Please design the fixed internal gear of a small planetary stage. Three planets run in it, 14.4 mm from the axis: 32 teeth, module 0.6, 20° pressure angle, profile shift −0.3, tips 20.04 mm across. Each pushes on it with up to 347 N.

Measure from your rear face, z = 0. The planets cover z = 1.3 to 11.3. An aluminium case surrounds the gear with a 54 mm bore; its wall is thin and must not be stretched, and it gets hot. At z = 0 the bore steps in to 50 mm, and your rear face rests on that shoulder. A bearing's outer ring, 50 mm outside and 47 mm inside, lies 0.1 mm behind z = 0, and your rear face must keep it from coming out. The housing's lip closes the front at z = 11.8. The carrier inside is 42.5 mm across and has to pass through.

The stage is greased for life. Play matters, so keep the tooth clearance small. We build 1,000 a year.

A centre distance of 14.4 mm with 32-tooth planets gives 80 teeth: 0.6 × (80 − 32)/2 = 14.4. They are shifted −0.3 to match, and thinned by only 0.02 mm.

The reaction is 3 × 347 N at 24 mm, or 25 N m. A press fit would stretch the case and loosen as the aluminium grows. So the gear is ground to 53.97 mm, slips in and is bonded, and three half-round grooves, with three to match in the case's bore, take 2 mm keys, 6 mm long. Each key carries 309 N. The grooves leave 1.4 mm of steel outside the tooth roots.

At 11.7 mm the gear is wider than the planets' 10 mm, because its rear face also has to shut the bearing in. The 46.7 mm bore lets the carrier through.

It is 42CrMo4, turned from tube that is already quenched and tempered to about 300 HB. The teeth run right through, so they can be broached at that hardness. They are not hardened afterwards: quenching would warp so thin a ring and use up the small tooth clearance, and the contact pressure on the flanks is only about 490 N/mm², where this steel stands some 700.

CAD program (CadQuery, mm):

```python
"""Ring gear."""

import math
import cadquery as cq

EDGE = 0.2  # broken edge
LEAD_IN = 0.4  # on bores, seats and spigots
BOND = 0.06  # the key grooves' diameter over the keys', filled with retaining compound
RETAINED = 0.03  # play of a seat that is bonded with retaining compound
MODULE, PRESSURE_ANGLE, SHIFT, BACKLASH = 0.6, 20, 0.3, 0.02  # the backlash is off each tooth's thickness, and gives the carrier 10 arcmin of play
SUN_TEETH = 16
PLANET_TEETH = 32
RING_TEETH = SUN_TEETH + 2 * PLANET_TEETH
RING_D = 54
RING_BORE_D = 46.7
RING_W = 11.7
RING_ROOT_D = MODULE * (RING_TEETH + 2.5 - 2 * SHIFT)
KEY_D, KEY_L, KEY_COUNT = 2, 6, 3  # ISO 8734 pins, as keys


def polar(radius, angle):
    """The point at that radius and angle."""
    return radius * math.cos(math.radians(angle)), radius * math.sin(math.radians(angle))


def ring_of(count, first=0):
    return [first + k * 360 / count for k in range(count)]


def chamfered(corners):
    """(diameter, level) points of a turned outline; a third number chamfers that corner."""
    points = []
    for k, (d, z, *size) in enumerate(corners):
        for other in (corners[k - 1], corners[(k + 1) % len(corners)]) if size else ():
            share = size[0] / math.hypot((other[0] - d) / 2, other[1] - z)
            points.append((d + (other[0] - d) * share, z + (other[1] - z) * share))
        points += [] if size else [(d, z)]
    return points


def half_section(corners):
    """The outline of a turned piece."""
    return cq.Workplane("XZ").polyline([(d / 2, z) for d, z in chamfered(corners)]).close()


def flank(teeth, shift, thinning, radii):
    """(radius, half angle) along an involute tooth; under the base circle the flank is radial."""
    pitch, alpha = MODULE * teeth / 2, math.radians(PRESSURE_ANGLE)
    involute = lambda r: math.tan(a := math.acos(min(pitch * math.cos(alpha) / r, 1))) - a
    half = (MODULE * (math.pi / 2 + 2 * shift * math.tan(alpha)) - thinning) / 2 / pitch + involute(pitch)
    return [(r, math.degrees(half - involute(r))) for r in radii]


def toothed(teeth, shift, thinning, root_d, tip_d):
    """The outline of a spur wheel with a tooth on +x; two arcs follow each involute."""
    start = root_d / 2
    side = flank(teeth, shift, thinning, [start + (tip_d / 2 - start) * share for share in (0, 0.12, 0.3, 0.65, 1)])
    foot, step = side[0][1], 360 / teeth
    outline = cq.Workplane("XY").moveTo(*polar(start, -foot))
    for a in ring_of(teeth):
        rising = [polar(r, a - half) for r, half in side]
        falling = [polar(r, a + half) for r, half in reversed(side)]
        outline = (
            outline.threePointArc(rising[1], rising[2])
            .threePointArc(rising[3], rising[4])
            .threePointArc(polar(tip_d / 2, a), falling[0])
            .threePointArc(falling[1], falling[2])
            .threePointArc(falling[3], falling[4])
            .threePointArc(polar(start, a + step / 2), polar(start, a + step - foot))
        )
    return outline.close()


ring = half_section([
    (RING_D - RETAINED, 0, LEAD_IN),
    (RING_D - RETAINED, RING_W, EDGE),
    (RING_BORE_D, RING_W, 1.5 * EDGE),
    (RING_BORE_D, 0, EDGE),
]).revolve(360, (0, 0, 0), (0, 1, 0))
ring = ring.cut(toothed(RING_TEETH, -SHIFT, -BACKLASH, RING_BORE_D - 2 * EDGE, RING_ROOT_D).extrude(RING_W))

key_grooves = (
    cq.Workplane("XY", origin=(0, 0, RING_W))
    .polarArray(RING_D / 2, 0, 360, KEY_COUNT)
    .circle((KEY_D + BOND) / 2)
    .extrude(-KEY_L)
)

result = ring.cut(key_grooves)
```
